Installers press four solid wires, 22 to 26 AWG, into this insulating block with an LSA punch-down tool. Datum: board's top face, block's middle; mm.
- Ways at 3.81, wires lying straight across the block.
- In each way stands a slotted metal blade, 0.5 thick and 3.1 wide, turned 45 degrees to the wire. Its shoulders sit at 1.2 and its tips at 11. Its arms lean apart a little and need about 0.1 of free spring.
- Below the shoulders the blade has a neck 1 wide with a 1.19 barb that must grip, then a pin into the board.
- The wire should stop about 8 above the board, and its insulation must be held beside the joint.
- The tool strikes with 100 N.
- The next row of blocks is centred 17 away along the block.
- V-0. 1.44 million a year.

Polycarbonate is tough enough for the blow, and a V-0 grade meets the fire rule. The block is 5.8 x 16.6 x 14, which leaves 0.4 to the next row. It stands flat on the board, so the strike goes straight down.

Each blade stands corner to corner in a pocket 2.8 square at the top, with about 1 of wall to the next. At the wire this leaves each arm 0.13 to spring. A 1.2 hole in the pocket's floor passes the neck, but the barb's corners measure 1.29 across and bite.

Wire slots are 1.6 wide with a flared mouth, and their floor at 7.7 stops the wire. Only the last 0.5 of the slot on each side of the pocket narrows to 1 and pinches the insulation, so little of the tool's force is lost to friction.

Pockets and wire slots open upward and taper, so a plain two-part mould does.

The part in FreeCAD (millimetres):

```python
"""Punch-down block."""

import math

import FreeCAD as App
import Part
from FreeCAD import Vector

DRAFT = 0.5
BLOCK = (5.8, 16.6, 14)
BLOCK_FLOOR = 1.2
WAY_PITCH = 3.81
POCKET = 2.8
WIRE_W = 1.6
WIRE_Z = 7.7
RIB_GAP = 1
RIB_T = 0.5
NECK_HOLE = 1.2
WAYS = [(i - 1.5) * WAY_PITCH for i in range(4)]


def mirrored(half):
    """A whole outline from its right half."""
    return [*half, *[(-x, *rest) for x, *rest in reversed(half)]]


def rounded_rect(w, length, r, z):
    """A centred rectangle with rounded corners, as a wire at height z."""
    x, y = w / 2, length / 2
    up = Vector(0, 0, 1)
    return Part.Wire([
        Part.makeLine(Vector(x, r - y, z), Vector(x, y - r, z)),
        Part.makeCircle(r, Vector(x - r, y - r, z), up, 0, 90),
        Part.makeLine(Vector(x - r, y, z), Vector(r - x, y, z)),
        Part.makeCircle(r, Vector(r - x, y - r, z), up, 90, 180),
        Part.makeLine(Vector(-x, y - r, z), Vector(-x, r - y, z)),
        Part.makeCircle(r, Vector(r - x, r - y, z), up, 180, 270),
        Part.makeLine(Vector(r - x, -y, z), Vector(x - r, -y, z)),
        Part.makeCircle(r, Vector(x - r, r - y, z), up, 270, 360),
    ])


def square(side, y, z):
    """A square wire centred on (0, y) at height z."""
    s = side / 2
    corners = [(-s, -s), (s, -s), (s, s), (-s, s), (-s, -s)]
    return Part.makePolygon([Vector(dx, y + dy, z) for dx, dy in corners])


w, length, h = BLOCK
inset = h * math.tan(math.radians(DRAFT))
block = Part.makeLoft(
    [
        rounded_rect(w, length, 0.6, 0),
        rounded_rect(w - 2 * inset, length - 2 * inset, 0.6 - inset, h),
    ],
    True,
    True,
)

# a blade stands corner to corner in each pocket
pocket_floor = POCKET - 2 * (h - BLOCK_FLOOR) * math.tan(math.radians(DRAFT))
for y in WAYS:
    pocket = Part.makeLoft([square(pocket_floor, y, BLOCK_FLOOR), square(POCKET, y, h)], True, True)
    block = block.cut(pocket)

ribs = POCKET / 2 + RIB_T
for x0, x1, gap in ((-w, -ribs, WIRE_W), (-ribs, ribs, RIB_GAP), (ribs, w, WIRE_W)):  # wire slots with their lead-ins
    outline = mirrored([(gap / 2 - 0.05, WIRE_Z), (gap / 2, h - 1.5), (RIB_GAP, h)])
    for y in WAYS:
        points = [Vector(x0, y + dy, z) for dy, z in outline]
        slot = Part.Face(Part.makePolygon(points + points[:1])).extrude(Vector(x1 - x0, 0, 0))
        block = block.cut(slot)

for y in WAYS:
    block = block.cut(Part.makeCylinder(NECK_HOLE / 2, h, Vector(0, y, 0)))

result = block.removeSplitter()
Part.show(result)
```
